- Protects the cables and air tubes that pass through a robot joint.
- Up to eight lines, 2.4 to 4 mm thick and 76 mm² in all, twist through as much as 340° while the arm works.
- Datum: joint axis; z = 0 on the inner face of the link's wall, where the lines enter.
- The way is 24 mm across through wall, hub and pulley. The hub ends at z = 29.5 with a recess 25.2 mm across and 1.5 mm deep; the pulley covers it from z = 29.6.
- Beyond the pulley's web, bolt heads stand round the way up to z = 39.5, their inner edges at 12.5 mm radius.
- It must stay in place without tools or glue.
- 600 a year.

The lines rub and twist for years, so they should meet a smooth, slippery wall and no metal edge. Acetal slides well without grease and turns cleanly from bar. At 600 a year a mould isn't worth its cost.

The sleeve runs the whole 39.5 mm, from the wall's inner face to the tops of the bolt heads, so no line can catch on a head. Its outside is 23.8 mm, which drops into the way with 0.1 mm all round.

The bore is 21 mm. The lines fill 76 of 346 mm², which leaves them room to wind round each other. Both mouths flare on a 4 mm radius, because there the lines bend and press hardest.

A 25 mm collar, 1.5 mm long, lies in the hub's recess. The pulley shuts it in with 0.1 mm to spare, and nothing else is needed to hold it.

The model, in build123d:

```python
"""Large cable sleeve. Lines the way through pulley, hub and wall, so that the loom rubs on rounded plastic. Its collar is shut in between hub and pulley."""

import math
from types import SimpleNamespace as Sizes
from build123d import *

BASE_LONG = 180
BASE_WIDE = 88
BASE_FRONT = 50
BASE_CORNER = 10
BASE_WALL = 3.5
BASE_REAR = BASE_FRONT - BASE_LONG
BASE_SCREWS = [(x, side * y) for x, y in ((BASE_FRONT - 7.2, 36.8), (-58, 38), (BASE_REAR + 7.2, 36.8)) for side in (1, -1)]
SPIGOT = 2
SLEEVE_PLAY, SLEEVE_COLLAR, SLEEVE_COLLAR_LONG, SLEEVE_BELL, SLEEVE_FLARE = 0.1, 0.6, 1.5, 4, 0.5  # both mouths flare on the bell's radius
WIDE_MAGNET = Sizes(bore=50, outside=65, pairs=64, chip=28.75, grams=14)
LARGE = Sizes(name="Large", bearing="CRBH4010 A UU", grams=150, bore=40, outside=65, width=10, inner_seat=47.5, outer_seat=57.5, lip=3, way=24, liner=1.5, wall=10.5,
              bolt=4, bolts=6, bolt_long=35, circle=32, dish=50, dowel=4, dowel_long=28, magnet=WIDE_MAGNET,
              ring_bore=60, ring=80, ring_screw=3, ring_circle=72, ring_angles=(22.5, 67.5, 112.5, 157.5))
WIDE_BOARD = Sizes(name="Wide encoder board", ears=(9.5, 20))
GT3 = Sizes(name="3GT", pitch=3, cord=0.381, deep=1.14, root=0.85, flank=1.52, tip=0.25, aside=0.61, back=1.26, pull=26)
EV3 = Sizes(**{**vars(GT3), "name": "EV3GT", "pull": 34})
IDLER_19 = Sizes(bearing="6800", throw=3, foot=18.6, stem=6, socket=3, well=15, well_deep=5)
KEY_3 = Sizes(wide=3, long=12, shaft=1.8, hub=1.4)
KM1 = Sizes(name="KM1", thread=12, pitch=1, outside=22)
HEAVY = Sizes(name="Heavy", first=EV3, first_width=9, motor_teeth=16, motor_flange=19, wheel=72, wheel_hub=20, belt=EV3, width=20, pinion=18, spigot=14, key=KEY_3, nut=KM1, idler=IDLER_19,
              shaft=8, shaft_long=60, foot="608", head="698", flange=22, collar=11)
NEMA23 = Sizes(name="NEMA 23", side=57, holes=47.14, bore=5.2, pilot=38.1, pilot_high=1.6, shaft=8, shaft_long=18, rotor=34, pulley=16, set_screw=4, cover=(10, 22, 18), lead=33, lead_d=4, slide=0.6, nose=0.5)
SHORT_57 = Sizes(name="Short 57", face=NEMA23, long=54, grams=700, torque=1.2, amps=3, ohms=0.7, millihenry=2.2)


def box_corners(rear, front, half, rear_radius, front_radius):
    return [(front, half, front_radius), (rear, half, rear_radius), (rear, -half, rear_radius), (front, -half, front_radius)]


JOINT_GAP = 4
BASE = Sizes(name="Base", index=0, sense=-1, thick=66, joint=LARGE, train=HEAVY, teeth=80, lug=9, output="Large", hub="Large", hub_flange=64, gap=JOINT_GAP, board=WIDE_BOARD, board_turn=0,
             lay=88, idler=(-66.5, 13), idler_turn=12, motor=SHORT_57, motor_at=-36.6, motor_turn=180, belts=(249, 339),
             corners=box_corners(BASE_REAR, BASE_FRONT, BASE_WIDE / 2, BASE_CORNER, BASE_CORNER), wall=BASE_WALL, screws=BASE_SCREWS, dowels=[], clips=([-116], []))


def boss_top(link):
    return link.joint.lip + link.joint.width


def web_top(joint, gap):
    """Where the heads of the hub bolts bear: their tips stay half a millimetre inside the next link's wall."""
    return joint.bolt_long - gap - joint.wall + 0.5


def sleeve_long(joint):
    """From the inside of the next link's wall to the top of the bolts' heads."""
    return joint.bolt_long + joint.bolt + 0.5


def sleeve_start(link):
    return web_top(link.joint, link.gap) + link.joint.bolt - sleeve_long(link.joint)


def sleeve_profile(link):
    """The outside, from the end in the next link's wall."""
    out, long, c = link.joint.way / 2 - SLEEVE_PLAY, sleeve_long(link.joint), 0.15
    top = boss_top(link) + SPIGOT - sleeve_start(link)
    collar, low = out + SLEEVE_COLLAR, top - SLEEVE_COLLAR_LONG
    return [(out - c, 0), (out, c), (out, low), (collar, low), (collar, top), (out, top), (out, long - c), (out - c, long)]


def sleeve_bore(link):
    """From the end in the next link's wall: the rim and the root of each bell mouth."""
    bore, long, bell = link.joint.way / 2 - link.joint.liner, sleeve_long(link.joint), math.sqrt(SLEEVE_FLARE * (2 * SLEEVE_BELL - SLEEVE_FLARE))
    return [(bore + SLEEVE_FLARE, 0), (bore, bell), (bore, long - bell), (bore + SLEEVE_FLARE, long)]


link = BASE

low_rim, low_root, root, rim = sleeve_bore(link)
with BuildPart() as sleeve:
    with BuildSketch(Plane.XZ):
        with BuildLine():
            Polyline(low_rim, *sleeve_profile(link), rim)
            Line(low_root, root)
            TangentArc(root, rim, tangent=(0, 1))
            TangentArc(low_root, low_rim, tangent=(0, -1))
        make_face()
    revolve(axis=Axis.Z)

result = sleeve.part
```
